Fifty small camera rovers a year need a nose piece that holds the pan servo ahead of the frame; measure in mm from the pan axis at this piece's underside, x forward, y left. The servo's case is 11.8 long in x and 22.5 across, centred at y −5.35, with its base at z 2, tab undersides at z 17.9, tabs 2.5 thick and 31.9 overall, screw heads under the tabs at y −19 and 8.3, and a lead leaving at the left; a lid sits on the tabs at z 20.4 and sends a 13 wide strap down behind the case to a foot at z 2, screwed from below at x −8.8, y −9.1 and −1.6. Frame posts stand on z 2 from x −34.8 to −24.2 with M3 bolts at (−29.8, ±9), a caster plate 28 wide with a round end about x 5 lies underneath, and if someone lifts the robot by its camera, 3.3 N hangs 61 mm behind the axis.

Posts and strap foot both stand at z 2, so the floor is 2 mm thick. It is printed in PLA with the floor on the bed and the pocket open above.

The arm back to the posts is stiffened by two 1.6 mm ribs, whose tops stand at z 8.4 by the posts and rise to the box. Lifting by the camera bends it there by 3.3 × (61 − 24) = 122 N·mm. The ribs end just short of the posts, so the floor is the weakest section there: its modulus is 28 × 2² / 6 = 19 mm³, and it sees about 6.5 MPa, along the layers.

The pocket leaves 0.2 mm a side. Four low ribs centre the case and four higher ones grip it by 0.05 mm each. The servo stands on its tabs, so the pocket is 0.3 mm deeper than its base.

The rear wall is open 13.4 mm wide for the strap. A slot on the left lets out the lead and clears one screw head; a notch on the right clears the other. A rounded cowl closes the front.

The part in build123d (millimetres):

```python
"""Servo box. Ribbed arm, pocket for the pan servo and rounded cowl. Origin: on the pan axis, at the underside."""

from build123d import *

PLAY = 0.2  # a side, between a print and what slides into it
LEAD_IN = 0.4
M3_CLEAR = 3.4
CRUSH_RIB_D = 1.6
SMALL_CLEAR = 2.3
SERVO_MID = 10.3  # the middle of the wheel servos' cases, not the pan servo's; this and the x of posts, bolts and pan axis below are measured from the wheels' axle
LEG_T = 4
LEG_SPAN = 57
FRONT = SERVO_MID + LEG_SPAN / 2 + LEG_T
NOTCH_X = 32.2
NOSE_W = 28
NOSE_BOLTS = [(37.2, -9), (37.2, 9)]
PAN_X = 67
NOSE_FLOOR = 2
NOSE_ROUND_X = 72
BOX_L, BOX_H, BOX_RIGHT, BOX_LEFT = 16.4, 16.6, -20, 10.3
RIB_T, RIB_LOW, LEFT_RIB_Y = 1.6, 8.4, 6.4
BOX_EDGE, SLOT_W, HEAD_NOTCH_Z = 0.6, 4, 14.4
GRIP_RIBS = [(4, 3, 0), (12, 4, 0.05)]  # height, length, grip: the lower ribs centre the servo, the upper ones grip it where the walls can give
GRIP_RIB_SPAN, BASE_GAP = 18, 0.3  # the ribs bear on its long sides, near the corners; it stands on its tabs, clear of the floor
COWL = [(NOSE_FLOOR, 18.8, 13.9), (7, 16.6, 12.9), (12, 13, 11.4), (BOX_H, 9, 9.8)]  # height, reach ahead of the pan axis, left edge
STRAP_W = 13
FOOT_SCREW_X = -8.8
FOOT_SCREW_SPAN = 7.5
MICRO_L = 22.5
MICRO_W = 11.8
MICRO_MID = MICRO_W / 2 - MICRO_L / 2
MICRO_TAB_T = 2.5
MICRO_TAB_Z = 15.9
FOOT_SCREW_YS = (MICRO_MID - FOOT_SCREW_SPAN / 2, MICRO_MID + FOOT_SCREW_SPAN / 2)


def span(x0, x1, y0, y1, mode=Mode.ADD):
    """A rectangle from corner to corner."""
    with Locations(((x0 + x1) / 2, (y0 + y1) / 2)):
        Rectangle(abs(x1 - x0), abs(y1 - y0), mode=mode)


def across(y):
    """The plane at y on which a sketch's x and y are the piece's x and z; it extrudes toward -y."""
    return Plane.XZ.offset(-y)


def crush_rib(length):
    """A round rib along z, mostly sunk in its wall, with a tapered nose."""
    Cylinder(CRUSH_RIB_D / 2, length - 1, align=(Align.CENTER, Align.CENTER, Align.MIN))
    with Locations((0, 0, length - 1)):
        Cone(CRUSH_RIB_D / 2, CRUSH_RIB_D / 4 - 0.1, 1, align=(Align.CENTER, Align.CENTER, Align.MIN))


def nose_outline(x):
    """The tongue that the servo box and the ball support share, seen from an origin at x."""
    span(NOTCH_X - x, NOSE_ROUND_X - x, -NOSE_W / 2, NOSE_W / 2)
    with Locations((NOSE_ROUND_X - x, 0)):
        Circle(NOSE_W / 2)


def micro_pocket():
    with Locations((0, MICRO_MID)):
        Rectangle(MICRO_W + 2 * PLAY, MICRO_L + 2 * PLAY)


half, side, start = BOX_L / 2, NOSE_W / 2, NOSE_ROUND_X - PAN_X
wall, seat = MICRO_W / 2 + PLAY, NOSE_FLOOR + MICRO_TAB_Z
with BuildPart() as box:
    with BuildSketch():
        nose_outline(PAN_X)
    extrude(amount=NOSE_FLOOR)
    with BuildSketch() as outline:
        span(-half, half, BOX_RIGHT, BOX_LEFT)
        fillet(outline.vertices().group_by(Axis.Y)[0], BOX_EDGE)
    extrude(amount=BOX_H)
    for x, top in ((MICRO_W / 2, seat), (-wall, seat + MICRO_TAB_T - 2 * PLAY)):  # seats under the tabs, and the rear wall up to the lid
        with BuildSketch():
            add(outline.sketch)
            span(x, half, BOX_RIGHT, BOX_LEFT, Mode.SUBTRACT)
        extrude(amount=top)
    for z, nose, left in COWL:  # from the round tongue up to the box's front wall
        with BuildSketch(Plane.XY.offset(z)):
            with BuildLine():
                Line((start, left), (start, -side))
                ThreePointArc((start, -side), ((start + half) / 2, 0.15 - side), (half, 0.55 - side))
                ThreePointArc((half, 0.55 - side), (nose, (left - side) / 2), (half, left - 0.55))
                ThreePointArc((half, left - 0.55), ((start + half) / 2, left - 0.15), (start, left))
            make_face()
    loft()
    for y in (RIB_T - side, LEFT_RIB_Y + RIB_T):
        with BuildSketch(across(y)):
            Polygon((FRONT + PLAY - PAN_X, NOSE_FLOOR), (-half, NOSE_FLOOR), (-half, BOX_H), (FRONT + PLAY - PAN_X, RIB_LOW), align=None)
        extrude(amount=RIB_T)
    with BuildSketch(Plane.XY.offset(NOSE_FLOOR)):
        micro_pocket()
        span(-SLOT_W / 2, SLOT_W / 2, 0, BOX_LEFT)  # way out for the lead
        span(-half, 0, MICRO_MID - STRAP_W / 2 - PLAY, MICRO_MID + STRAP_W / 2 + PLAY)
    extrude(amount=2 * BOX_H, mode=Mode.SUBTRACT)
    with BuildSketch(Plane.XY.offset(NOSE_FLOOR)):
        micro_pocket()
    extrude(amount=-BASE_GAP, mode=Mode.SUBTRACT)
    for z in (BOX_H, seat):  # lead-in at the front wall and at the seats
        with BuildSketch(Plane.XY.offset(z - LEAD_IN)):
            micro_pocket()
            span(-half, 0 if z < seat else LEAD_IN - wall, BOX_RIGHT, BOX_LEFT, Mode.SUBTRACT)
        extrude(amount=LEAD_IN, taper=-45, mode=Mode.SUBTRACT)
    for z, length, grip in GRIP_RIBS:
        with Locations((0, MICRO_MID, z)):
            with GridLocations(MICRO_W - 2 * grip + CRUSH_RIB_D, GRIP_RIB_SPAN, 2, 2):
                crush_rib(length)
    with BuildSketch(Plane.XY.offset(HEAD_NOTCH_Z)):  # room for the head of the lid's screw
        span(-SLOT_W / 2, SLOT_W / 2, BOX_RIGHT, MICRO_MID)
    extrude(amount=BOX_H, mode=Mode.SUBTRACT)
    with Locations(*[(x - PAN_X, y, NOSE_FLOOR) for x, y in NOSE_BOLTS]):
        Hole(M3_CLEAR / 2)
    with Locations(*[(FOOT_SCREW_X, y, NOSE_FLOOR) for y in FOOT_SCREW_YS]):
        Hole(SMALL_CLEAR / 2, NOSE_FLOOR)

result = box.part
```
